Two of a toy quadcopter's four rotors turn clockwise seen from above, and each must lift 0.46 N at 5,700 rpm for no more than about 6 mN m; that makes 600,000 a year. It sits on a 1.97 mm steel shaft: from the shoulder of a flat that lies 0.65 mm off the axis, the shaft's tip is 2 mm up, a 1.05 mm cross hole for a 1 mm screw is 1.3 mm down, and a bearing ends 6.3 mm down. A motor cover beside the shaft rises 2.8 mm above that shoulder, a guard comes to about 70 mm from the axis, and the blades get knocked by furniture and grass, also at -10 °C.

Lift for little torque asks for all the diameter that the guard allows, so the tips are at 67.6 mm. The two blades are broad and twisted: a 20 mm chord at 14 degrees near the root, 12 mm at 9 degrees near the tip. Camber of about 8% at mid-blade gives the lift at low speed. A sum along the blade gives 0.46 N for 6 mN m, still to be tested.

An impact copolymer of polypropylene bends in a knock and stays tough in frost. The blades are about 0.8 mm thick over most of their length.

A tall hub, 5.4 mm across at its foot, carries the blades more than 3 mm above the motor cover. Its 1.98 mm bore ends in a D that fits the shaft's flat and stops on its shoulder. The cross screw cuts its thread in a 0.8 mm pilot through the hub. A 2.8 mm hole from above cores out the hub's thick top.

The model, in build123d:

```python
"""Propeller CW. z = 0 is the floor that the craft stands on; the shoulder of the shaft's flat is at z = 92.8."""

import functools
import math
from build123d import *

DRAFT = 0.6
BUSH_H = 2
BUSH_OUT = 0.2
COLUMN_Z = (71.7, 86.3)
BUSH_Z = (COLUMN_Z[0] - BUSH_OUT, COLUMN_Z[1] + BUSH_OUT - BUSH_H)
SHAFT_TOP = 94.8
CROSS_Z = 91.5
CROSS_SCREW = (1, 5)
CROSS_PILOT_D = 0.8
FLAT_Y, FLAT_Z = 0.65, 92.8  # a flat on the shaft's tip turns the hub's hole to the cross hole, and its shoulder sets the height
PROP_TOP = 105
BLADE = ((3, -5.8, 104.8, 6.2, 103.9, 0.5, 1.5), (12.5, -7.2, 104.9, 11.6, 100.2, 1.4, 1), (15.5, -7.4, 104.9, 12.2, 99.9, 1.5, 0.9),
         (40, -6.8, 104.9, 9.3, 101.4, 1.3, 0.8), (64, -5.7, 104.8, 6.1, 102.9, 0.8, 0.8), (66.5, -4.8, 104.7, 5.1, 103.2, 0.6, 0.8), (67.5, -3, 104.5, 3.2, 103.6, 0.3, 0.8))
BLADE_MIDDLE, BLADE_LAND = (0, -5.3, 104.4, 5.3, 104.4, 0.6, 1.6), 0.78
HUB_D, HUB_Z, HUB_BORE, HUB_EYE_D, HUB_FLAT = 5.4, BUSH_Z[1] + BUSH_H + 0.3, 1.98, 2.8, 2.4
LOW = (Align.CENTER, Align.CENTER, Align.MIN)


def pin(d, z0, z1, draft=0, mode=Mode.ADD):
    """A round boss or hole along z, d across at z0, that widens toward z1 by its draft."""
    far = d + 2 * abs(z1 - z0) * math.tan(math.radians(draft))
    with Locations((0, 0, min(z0, z1))):
        if draft:
            Cone(*((d / 2, far / 2) if z1 > z0 else (far / 2, d / 2)), abs(z1 - z0), align=LOW, mode=mode)
        else:
            Cylinder(d / 2, abs(z1 - z0), align=LOW, mode=mode)


def block(x, y, z, draft=0, mode=Mode.ADD):
    """A block between two values each of x, y and z, at size at its first z, that widens toward the second by its draft."""
    grow = abs(z[1] - z[0]) * math.tan(math.radians(draft))
    (x0, x1), (y0, y1) = sorted(x), sorted(y)
    ends = [Wire.make_polygon([(x0 - g, y0 - g, h), (x1 + g, y0 - g, h), (x1 + g, y1 + g, h), (x0 - g, y1 + g, h)]) for g, h in zip((0, grow), z)]
    add(Solid.make_loft(ends, ruled=True) if draft else Solid.make_box(x1 - x0, y1 - y0, abs(z[1] - z[0]), Plane((x0, y0, min(z)))), mode=mode)


def about(middle, size):
    return middle - size / 2, middle + size / 2


def blade_rows(hand):
    """The propeller's sections from tip to tip, as x, the two edges (y, z) from -y to +y, camber and thickness."""
    rows = [(way * x, *sorted([(way * hand * y0, z0), (way * hand * y1, z1)]), camber, thick) for way in (1, -1) for x, y0, z0, y1, z1, camber, thick in BLADE]
    x, y0, z0, y1, z1, camber, thick = BLADE_MIDDLE
    return sorted([*rows, (x, (y0, z0), (y1, z1), camber, thick)])


@functools.cache
def make_propeller(hand=1):
    """hand 1 lifts when it turns clockwise, seen from above; -1 is its mirror image."""
    sections = []
    for x, a, b, camber, thick in blade_rows(hand):
        a, b, land = Vector(x, *a), Vector(x, *b), Vector(0, 0, BLADE_LAND)
        crest = (a + b) / 2 + Vector(0, 0, camber)
        sections.append(Face(Wire([Edge.make_three_point_arc(a, crest, b), Edge.make_line(b, b - land),
                                   Edge.make_three_point_arc(b - land, crest - Vector(0, 0, thick), a - land), Edge.make_line(a - land, a)])))
    with BuildPart() as bore:
        pin(HUB_BORE, HUB_Z, SHAFT_TOP)
        block(about(0, HUB_D), (FLAT_Y + 0.02, HUB_D), (FLAT_Z, PROP_TOP), mode=Mode.SUBTRACT)
    with BuildPart() as propeller:
        loft(sections, ruled=True)
        pin(HUB_D, HUB_Z, PROP_TOP - 1, DRAFT)
        add(bore.part, mode=Mode.SUBTRACT)
        pin(HUB_BORE, HUB_Z + 0.3, HUB_Z, 30, Mode.SUBTRACT)
        pin(HUB_EYE_D, SHAFT_TOP, PROP_TOP + 1, DRAFT, Mode.SUBTRACT)
        add(cross_hole(), mode=Mode.SUBTRACT)
    return propeller.part


def cross_hole(reach=HUB_D):
    with BuildPart() as hole:
        with Locations(Location((0, 0, CROSS_Z), (-90, 0, 0))):
            pin(CROSS_PILOT_D, -HUB_D / 2 - 0.5, HUB_FLAT)
            pin(2.1 * CROSS_SCREW[0], HUB_FLAT, reach, 1)
    return hole.part


result = make_propeller(1)
```
